We need the cover in the middle of a mopping robot's top, the spot that the owner taps to start it. It sits on a flat plastic deck; take the deck's face as zero.

- Three round sockets sink 4 mm into the deck, on a 33 mm radius at 90, 210 and 330 degrees. They are 5.7 mm wide at the floor. Each floor is 1.6 mm thick with a 3 mm hole, reached from below.
- At the centre a 4 mm moulding stub stands 2 mm high. At 20 mm radius there is an 8 mm hole for a wire. Cover both.
- A brass sensing disc, 48 mm across and 0.2 mm thick, goes against your underside. It must feel a finger through the part.

Stay inside a 68 mm radius and 14 mm of height. A hand may lean on it with 100 N. Expect wet fingers and splashes. The product uses one tapping screw throughout, 2.6 × 8 mm. Yearly need: 100,000.

A finger has to be sensed through this part and water kept out, so the top is one closed skin with no button or seam. ABS, injection moulded, gives the visible face straight from the cavity. The cavity gets a fine spark-eroded texture, not a polish: each boss has a 1.9 mm wall where it meets the 2 mm top, over the 1.2 mm that avoids sink marks, and a glossy face would show all three.

The top is 2 mm thick, thin enough for the sensing disc glued under it. The cap is 6 mm high, which leaves 1.8 mm between that disc and the stub on the deck. From a foot 97 mm across, the side slopes in to 84 mm, so water runs off and the part leaves its mould easily.

Three 5.5 mm bosses reach 4 mm below the foot, down to the floors of the deck's sockets. They centre the cap and help the foot ring carry a leaning hand. Screws come up from below, so none shows on top. With 1.6 mm taken by the socket's floor, 6.4 mm of each screw enters the boss. The bosses stand clear outside the 48 mm disc.

The part in CadQuery (millimetres):

```python
"""Cap."""

import math
import cadquery as cq

FIT_DRAFT = 0.6
WALL = 2
ROOT_R = 0.5
PILOT_D = 2.1
BOSS_D = 5.5
CAP_FOOT_R, CAP_TOP_R, CAP_H, CAP_LAND = 48.5, 42, 6, 0.8
CAP_BOSS_R, CAP_BOSS_ANGLE, CAP_BOSS_DROP = 33, 90, 4  # as the deck's sockets


def turned(points, low, high, r):
    """A profile turned about Z, its corners between low and high rounded by r."""
    section = (
        cq.Sketch()
        .polygon(points + points[:1])
        .vertices(cq.selectors.BoxSelector((*low, -1), (*high, 1)))
        .fillet(r)
    )
    return cq.Workplane("XZ").placeSketch(section).revolve(360, (0, 0, 0), (0, 1, 0))


def post(d, root, tip, draft):
    """A drafted core pin from height root to height tip, d across at its tip."""
    length = abs(tip - root)
    foot = d / 2 + length * math.tan(math.radians(draft))
    return cq.Workplane(
        obj=cq.Solid.makeCone(foot, d / 2, length, cq.Vector(0, 0, root), cq.Vector(0, 0, tip - root))
    )


def boss(d, root, tip, draft):
    """A drafted boss with a rounded root."""
    foot = d / 2 + abs(tip - root) * math.tan(math.radians(draft))
    sunk = root - math.copysign(0.2, tip - root)
    return turned(
        [(0, sunk), (foot + 0.7, sunk), (foot + 0.7, root), (foot, root), (d / 2, tip), (0, tip)],
        (foot - 0.1, root - 0.1),
        (foot + 0.1, root + 0.1),
        ROOT_R,
    )


def lead_in(d, mouth, way, size=0.4):
    """A 45 degree chamfer on a hole's mouth; way is +1 if the hole runs up from there."""
    return post(d - 0.2, mouth, mouth + way * (size + 0.1), draft=45)


def pilot(mouth, end):
    """The drafted hole that a tapping screw forms its thread in."""
    tip_d = PILOT_D - 2 * abs(end - mouth) * math.tan(math.radians(FIT_DRAFT))
    return post(tip_d, mouth, end, FIT_DRAFT).union(
        lead_in(PILOT_D, mouth, math.copysign(1, end - mouth), 0.3)
    )


def at_bosses(body):
    """The body repeated at each of the cap's bosses."""
    shape = body.val()
    return (
        cq.Workplane("XY")
        .polarArray(CAP_BOSS_R, CAP_BOSS_ANGLE, 360, 3)
        .eachpoint(lambda loc: shape.moved(loc))
    )


cap = turned(
    [
        (CAP_FOOT_R - 2.2, 0),
        (CAP_FOOT_R, 0),
        (CAP_FOOT_R - 0.1, CAP_LAND),
        (CAP_TOP_R, CAP_H),
        (0, CAP_H),
        (0, CAP_H - WALL),
        (CAP_TOP_R - 0.7, CAP_H - WALL),
    ],
    (CAP_TOP_R - 1, CAP_H - WALL - 1),
    (CAP_TOP_R + 1, CAP_H + 1),
    1,
)
cap = cap.union(at_bosses(boss(BOSS_D, CAP_H - WALL, -CAP_BOSS_DROP, FIT_DRAFT)))
cap = cap.cut(at_bosses(pilot(-CAP_BOSS_DROP, CAP_H - WALL)))

result = cap
```
